One shaft carries a servo motor's rotor, output hub and encoder. Loads are 7.17 N m, 335 N sideways at 21 mm ahead of the mounting face, and 98 N along the axis, at up to 5,000 rpm.

From the mounting face, going forwards: 19 h6 out to 35 mm, a 6 x 6 x 22 key and an M6 end thread. The flange's spigot and the 20 mm lip seal end 3 mm ahead, and a pushed-on hub mustn't touch them.

Going back:
- seal, to 2 mm;
- 6204 bearing, 3.5 to 17.5 mm, held both ways, with the shaft entering it from behind;
- balance ring, 22 mm bore, 26.25 to 29.25 mm;
- laminated core, 19 mm bore, to 89.25 mm, then a second ring of that bore, 3 mm thick;
- 6202 bearing, 96 to 107 mm;
- encoder, on a 9 mm, 1:10 taper from 114 to 123 mm, drawn on by an M4 screw.

Quantity: 20,000 a year.

The rotor parts and rear bearing go on from the back, so the diameters fall that way from a 26 mm collar: 22.04, 19.04, 15 and 9 mm. The collar stops both the front bearing and the first ring. The core and rings get 0.04 mm of grip, and the core's seat is knurled.

I turn it from C45, which lets the seal track be hardened, then grind the seats between centres so that they run true to each other. The end holes take the centres in 60° cones, 8 mm wide at the M6 end and 6 mm at the M4 end, so each has a seat 1 mm wide all round outside the thread. In a plain 90° countersink, a 60° centre would bear only on the edge of the thread.

A square shoulder 5 mm ahead of the mounting face stops a hub 2 mm short of spigot and seal. A retaining-ring groove, 19 mm across, holds the front bearing from ahead. The side load bends the shaft there with 335 x 24.5 = 8,200 N mm, or 12 MPa before the notch effect.

The keyway is 3.5 mm deep. Peak torque puts 7.17 / 0.0095 = 755 N on the key, or 755 / (16 x 3.0) = 16 MPa on the straight keyway wall, which is 3.0 mm high at the side.

The model, in build123d:

```python
"""Shaft."""

import math
from build123d import *

LEAD_IN = 0.5
TAP_DRILL = {2.5: 2.05, 3: 2.5, 4: 3.3, 6: 5.0}
SPIGOT_H = 3
FRONT_BEARING = (20, 47, 14, 28.6)              # 6204
REAR_BEARING = (15, 35, 11, 21.4)               # 6202
Z_FRONT_BEARING, Z_REAR_BEARING = 3.5, 96
Z_COLLAR = Z_FRONT_BEARING + FRONT_BEARING[2]
SHAFT_CLIP_D = 19
SHAFT_CLIP_SLOT = 1.3
STATOR_SHEET, STATOR_SHEETS = 0.35, 170
STACK_L = STATOR_SHEET * STATOR_SHEETS
Z_STACK = 29.5
ROTOR_SHEET = 0.5
ROTOR_SHEETS = 120
CORE_L = ROTOR_SHEET * ROTOR_SHEETS
Z_CORE = Z_STACK + (STACK_L - CORE_L) / 2
CORE_BORE = 19
RING_T = 3
FRONT_RING_BORE = 22                            # passes over the knurl to a seat of its own
SHAFT_D, SHAFT_OUT = 19, 35
Z_SHOULDER = -SPIGOT_H - 2                      # a hub stops here, clear of spigot and seal
END_THREAD, END_HOLE, CENTRE_SINK = 15, 18, 1   # the sinks are 60-degree cones for the grinding centres
KEY_W, KEY_L, KEY_DEPTH, Z_KEY = 6, 22, 3.5, -21
COLLAR_D, SEAT_GRIP = 26, 0.04
CORE_SEAT_D, RING_SEAT_D = CORE_BORE + SEAT_GRIP, FRONT_RING_BORE + SEAT_GRIP     # the core's seat is knurled
STUB_D, TAPER, TAPER_L = 9, 1 / 10, 9
STUB_THREAD, STUB_HOLE = 8, 10.5                # M4
Z_SHAFT_END = 123
Z_TAPER = Z_SHAFT_END - TAPER_L


def lean(length, angle):
    return length * math.tan(math.radians(angle))


def section(points):
    """Half of a round piece's section, from (radius, z) points; a third number rounds that corner."""
    with BuildSketch(Plane.XZ, mode=Mode.PRIVATE) as half:
        with BuildLine():
            Polyline(*(p[:2] for p in points), close=True)
        make_face()
        for r, z, corner in (p for p in points if len(p) == 3):
            fillet(half.vertices().sort_by_distance((r, z, 0))[0], corner)
    return half.sketch


def band(r0, r1, z0, z1):
    return section([(r0, z0), (r1, z0), (r1, z1), (r0, z1)])


def tapped(size, depth, drilled):
    """A blind tapped hole, down from z = 0, that ends in the drill's point."""
    core = TAP_DRILL[size] / 2
    with BuildPart(mode=Mode.PRIVATE) as hole:
        revolve(section([(0, 0), (size / 2, 0), (size / 2, -depth), (core, -depth), (core, -drilled), (0, -drilled - lean(core, 20))]), Axis.Z)
    return hole.part


def roof(height, z):
    """A plane that lies above the shaft's axis by the height and faces up, with y toward the output end."""
    return Plane((0, height, z), x_dir=(1, 0, 0), z_dir=(0, 1, 0))


def taper_r(length):
    return (STUB_D - TAPER * length) / 2


Z_CORE_SEAT = Z_CORE - RING_T
Z_STUB = Z_REAR_BEARING + REAR_BEARING[2] + 0.5
SHAFT_FRONT = [(SHAFT_D / 2 - 1, -SHAFT_OUT), (SHAFT_D / 2, 1 - SHAFT_OUT), (SHAFT_D / 2, Z_SHOULDER), (FRONT_BEARING[0] / 2 - 0.1, Z_SHOULDER), (FRONT_BEARING[0] / 2, Z_SHOULDER + LEAD_IN),
               (FRONT_BEARING[0] / 2, Z_COLLAR), (COLLAR_D / 2 - 0.3, Z_COLLAR), (COLLAR_D / 2, Z_COLLAR + 0.3), (COLLAR_D / 2, Z_CORE_SEAT)]
SHAFT_TAPER = [(taper_r(TAPER_L - LEAD_IN), Z_SHAFT_END - LEAD_IN), (STUB_D / 2, Z_TAPER)]
SHAFT_REAR = [(taper_r(TAPER_L) - LEAD_IN, Z_SHAFT_END), *SHAFT_TAPER, (STUB_D / 2, Z_STUB), (REAR_BEARING[0] / 2 - LEAD_IN, Z_STUB), (REAR_BEARING[0] / 2, Z_STUB - LEAD_IN),
              (REAR_BEARING[0] / 2, Z_REAR_BEARING), (CORE_SEAT_D / 2 - 0.3, Z_REAR_BEARING), (CORE_SEAT_D / 2, Z_REAR_BEARING - 1), (CORE_SEAT_D / 2, Z_CORE - 0.3),
              (RING_SEAT_D / 2 - 0.2, Z_CORE - 0.3), (RING_SEAT_D / 2, Z_CORE - 0.6), (RING_SEAT_D / 2, Z_CORE_SEAT), (COLLAR_D / 2, Z_CORE_SEAT)]

with BuildPart() as shaft:
    revolve(section([(0, -SHAFT_OUT), *SHAFT_FRONT, *SHAFT_REAR[-2::-1], (0, Z_SHAFT_END)]), Axis.Z)
    revolve(band(SHAFT_CLIP_D / 2, COLLAR_D / 2, Z_FRONT_BEARING - SHAFT_CLIP_SLOT, Z_FRONT_BEARING), Axis.Z, mode=Mode.SUBTRACT)
    with BuildSketch(roof(SHAFT_D / 2 - KEY_DEPTH, Z_KEY)):
        SlotOverall(KEY_L, KEY_W, rotation=90)
    extrude(amount=KEY_W, mode=Mode.SUBTRACT)
    for end, size, thread, drilled in ((Location((0, 0, -SHAFT_OUT), (180, 0, 0)), 6, END_THREAD, END_HOLE), (Pos(0, 0, Z_SHAFT_END), 4, STUB_THREAD, STUB_HOLE)):
        with Locations(end):
            add(tapped(size, thread, drilled), mode=Mode.SUBTRACT)
            CounterSinkHole(TAP_DRILL[size] / 2, size / 2 + CENTRE_SINK, 2, counter_sink_angle=60)

result = shaft.part
```
